Fourteen cables enter a robot's base through a removable mild-steel panel. Behind it they must be gripped, so that no pull reaches the connectors. This part carries the grip and comes out with the panel.

- Panel: 6 mm thick. A strip about 30 mm wide is free for the root, between a connector's screws and a circuit board.
- Cable clamp: a bought block, 86 mm high, 30 mm along the cables and 66 mm deep, with two M6 screws 66 mm apart. It stands on the part's side face, its middle 168 mm behind the panel.
- All of it must pass a window 108 mm high.
- Load: 200 N at the clamp, in any direction, when somebody tugs the bundle.
- Dry inside, with some dust.
- Quantity: 150 a year.

A flat web standing on edge fits the narrow strip and needs no bend. I cut it from 8 mm S235 by laser and weld it to the panel, so clamp and panel come out as one.

The worst pull is sideways, across the web's thickness: 200 N × 168 mm = 34 N m at the root. A root of 48 × 8 mm has a modulus of 512 mm³, which gives 66 MPa. Pulled up or down, it is several times stiffer.

Near its end the web widens to 90 mm to back the whole 86 mm clamp. That still leaves 9 mm above and below in the window. The clamp's screws go into two M6 threads, cut right through. Eight millimetres gives them eight turns, so there are no nuts to reach behind the bundle.

The part in build123d (millimetres):

```python
"""Clamp web."""

import math
from typing import NamedTuple
from build123d import *

DRAFT = 1.2
LEAD_IN = 0.5
DRILL_POINT = 140
PITCH = {3: 0.5, 4: 0.7, 5: 0.8, 6: 1.0, 8: 1.25, 10: 1.5, 12: 1.75, 16: 2.0}
TAP_DRILL = {3: 2.5, 4: 3.3, 5: 4.2, 6: 5.0, 8: 6.8, 10: 8.5, 12: 10.2, 16: 14.0}
CLEARANCE = {3: 3.4, 4: 4.5, 5: 5.5, 6: 6.6, 8: 9, 10: 11, 12: 13.5, 16: 17.5}
COUNTERBORE = {5: 10, 6: 11, 8: 15, 10: 18, 12: 20, 16: 26}


def beside(plane, u, v, up=0):
    return Plane(plane.from_local_coords((u, v, up)), plane.x_dir, plane.z_dir)


def slope(height, angle=DRAFT):
    return height * math.tan(math.radians(angle))


def outline(plane, corners):
    """A face from corners (u, v) or (u, v, radius), with the plane's normal."""
    if sum(a[0] * b[1] - b[0] * a[1] for a, b in zip(corners, [*corners[1:], corners[0]])) < 0:
        corners = corners[::-1]
    points, turns = [Vector(*c[:2]) for c in corners], []
    for k, (corner, point) in enumerate(zip(corners, points)):
        radius = corner[2] if len(corner) > 2 else 0
        back, on = (points[k - 1] - point).normalized(), (points[(k + 1) % len(points)] - point).normalized()
        half = math.acos(max(-1, min(1, back.dot(on)))) / 2
        if radius:
            reach = radius / math.tan(half)
            turns.append([point + back * reach, point + (back + on).normalized() * (radius / math.sin(half) - radius), point + on * reach])
        else:
            turns.append([point])
    edges = []
    for turn, following in zip(turns, [*turns[1:], turns[0]]):
        if len(turn) == 3:
            edges.append(Edge.make_three_point_arc(*turn))
        if (turn[-1] - following[0]).length > 1e-6:
            edges.append(Edge.make_line(turn[-1], following[0]))
    return plane * Face(Wire(edges))


def spin(plane, profile, mode=Mode.ADD):
    """Revolves corners (radius, height) about the plane's normal."""
    return revolve(outline(Plane(plane.origin, plane.x_dir, -plane.y_dir), profile), Axis(plane.origin, plane.z_dir), mode=mode)


class Holes(NamedTuple):
    """Like holes in a face: "drill", "tap" or "ream". sunk: (diameter, height) of a counterbore over the face; fine: a fine thread's pitch."""

    name: str
    face: Plane
    spots: list
    d: float
    depth: float
    kind: str = "drill"
    through: bool = False
    sunk: tuple = None
    fine: float = 0

    @property
    def pitch(self):
        return self.fine or PITCH.get(self.d, 0)

    @property
    def drill(self):
        return {"drill": self.d, "tap": self.d - self.fine if self.fine else TAP_DRILL.get(self.d), "ream": self.d - 0.2}[self.kind]

    @property
    def drilled(self):
        """The depth of the drill's full diameter."""
        return self.depth + {"drill": 0, "tap": 2 * self.pitch, "ream": 1}[self.kind]

    def tools(self):
        r, core = self.d / 2, self.drill / 2
        top = [(0, self.sunk[1]), (self.sunk[0] / 2, self.sunk[1]), (self.sunk[0] / 2, 0), (r, 0)] if self.sunk else [(0, LEAD_IN), (r, LEAD_IN)]
        if self.through:
            bottom = [(r, -self.depth - LEAD_IN), (0, -self.depth - LEAD_IN)]
        else:
            bottom = [(r, -self.depth), (core, -self.depth), (core, -self.drilled), (0, -self.drilled - slope(core, 90 - DRILL_POINT / 2))]
        hole = spin(Plane.XY, list(dict.fromkeys(top + bottom)), Mode.PRIVATE)
        return [beside(self.face, *spot).location * hole for spot in self.spots]


class Screws(NamedTuple):
    """A set of ISO 4762 screws; grip: the thickness that they pass through."""

    size: int
    length: int
    grip: float
    spots: list

    def clear(self, name, face, depth=None, sunk=0):
        """Their clearance holes; face: where the heads bear."""
        return Holes(name, face, self.spots, CLEARANCE[self.size], depth or self.grip, through=True, sunk=(COUNTERBORE[self.size], sunk) if sunk else None)

    def tapped(self, name, face, through=0):
        return Holes(name, face, self.spots, self.size, through or self.length - self.grip + math.ceil(max(2, 1.5 * PITCH[self.size])), "tap", bool(through))

    def mirrored(self):
        """The same pattern, seen from the other side."""
        return self._replace(spots=[(u, -v) for u, v in self.spots])

    def places(self, face):
        return [beside(face, *spot).location for spot in self.spots]


def machine(cuts):
    """Takes the machined features out of the piece in hand: first faces and seats, then holes."""
    for holes in (False, True):
        if tools := [tool for cut in cuts if isinstance(cut, Holes) == holes for tool in cut.tools()]:
            add(tools, mode=Mode.SUBTRACT)


CLAMP = (86, 30, 66)
CLAMP_SCREWS = Screws(6, 75, CLAMP[2], [(-33, 0), (33, 0)])
WEB_THICK, WEB_CLAMP = 8, 168
WEB_EDGE = [(-24, 0), (24, 0), (24, 115, 20), (45, WEB_CLAMP - 20, 10), (45, WEB_CLAMP + 16, 6), (-45, WEB_CLAMP + 16, 6), (-45, WEB_CLAMP - 20, 10), (-24, 115, 20)]


def web_threads():
    return CLAMP_SCREWS.tapped("clamp screws", beside(Plane.XY, 0, WEB_CLAMP, WEB_THICK), WEB_THICK)


with BuildPart() as web:
    extrude(outline(Plane.XY, WEB_EDGE), WEB_THICK)
    machine([web_threads()])

result = web.part
```
